- The part of a drone's landing skid that touches the ground, one near each end of a skid.
- Skid: smooth aluminium tube, 12 mm outside, 384 mm long, level.
- At the skid's middle a metal fitting takes up 23 mm of its length and hangs 7.5 mm below its axis. It must never touch flat ground.
- An end cap, up to 20 mm across, closes the skid's end.
- Load: about 140 N each on touchdown.
- Ground: gravel, stubble, roofs, slopes up to 15°; sun and dust.
- It must stay in place in use, yet a worn one must come off by hand once the end cap is out.
- 80 a year.

Grip on a slope and a soft first contact both ask for rubber, and EPDM stands up to sunlight. It comes as extruded tube, so the only work is cutting it to length.

The outside is 21 mm. That puts the ground 10.5 mm below the skid's axis and leaves 3 mm under the metal fitting. The rubber also stands 0.5 mm proud of the end cap, so it is the rubber that lands.

The bore is 11.6 mm on a 12 mm tube, a stretch of about 3 %. That grips without glue, and a worn sleeve can be pulled off by hand once the end is open. The wall is 4.7 mm.

Each sleeve is 109 mm long. Set flush with the skid's end, it leaves the middle free, so the craft stands on the full length of its skids.

The part in CadQuery (millimetres):

```python
"""Skid sleeve."""

import cadquery as cq

SKID_D = 12
FOOT_D, FOOT_L, FOOT_GRIP = 21, 109, 0.4  # the bore is 3 % under the skid

sleeve = (
    cq.Workplane("XY")
    .circle(FOOT_D / 2)
    .circle((SKID_D - FOOT_GRIP) / 2)
    .extrude(FOOT_L)
)

result = sleeve
```
